- Connects two earth straps to four brass inserts inside a cast transformer.
- Datum: centre of the insert pattern, 140 x 60 mm, x along the long side.
- Each insert is 18 mm across, with a groove 3 mm wide and 15 mm across at its root. All four grooves lie in one plane.
- The straps, 8 mm wide, cross at x -22.5, y -38.3 and at x 37.5, y 38.3. They are soldered on.
- Sheet-metal arms, rising outwards at 40°, pass over the long sides. At y ±38.3 they are 4.7 mm above the grooves' mid-plane.
- It goes on after the inserts are fixed in their support.
- Small charging currents only. 6,000 a year.

One wire round the outside of all four inserts meets both straps on its way, so no separate links are needed. I use bare copper, 1.6 mm across, which is 2 mm² and easy to bend and solder.

At each corner it bends to 8.3 mm radius on its centre line, so it lies on the root of the groove through a quarter turn and gives the solder a long seat. The long sides then run straight at y ±38.3, just where the straps cross. Being thin, the wire stays 2.8 mm clear of the arms.

A closed ring couldn't get past the shanks into the grooves. So I leave one short side open, with 43 mm between the ends, and the wire is sprung on. It takes about 409 mm of wire.

The part in build123d (millimetres):

```python
"""Bonding wire."""

from build123d import *

FIX_X = 140
FIX_Y = 60
INSERT_D = 18
GROOVE_DEEP = 1.5
BOND_D = 1.6
BOND_R = INSERT_D / 2 - GROOVE_DEEP + BOND_D / 2
d = BOND_D

x, y = FIX_X / 2 + BOND_R, FIX_Y / 2 + BOND_R
end = FIX_Y / 2 - BOND_R
with BuildPart() as wire:
    with BuildLine():
        FilletPolyline((x, end), (x, y), (-x, y), (-x, -y), (x, -y), (x, -end), radius=BOND_R)
    with BuildSketch(Plane((x, end, 0), z_dir=(0, 1, 0))):
        Circle(d / 2)
    sweep()

result = wire.part
```
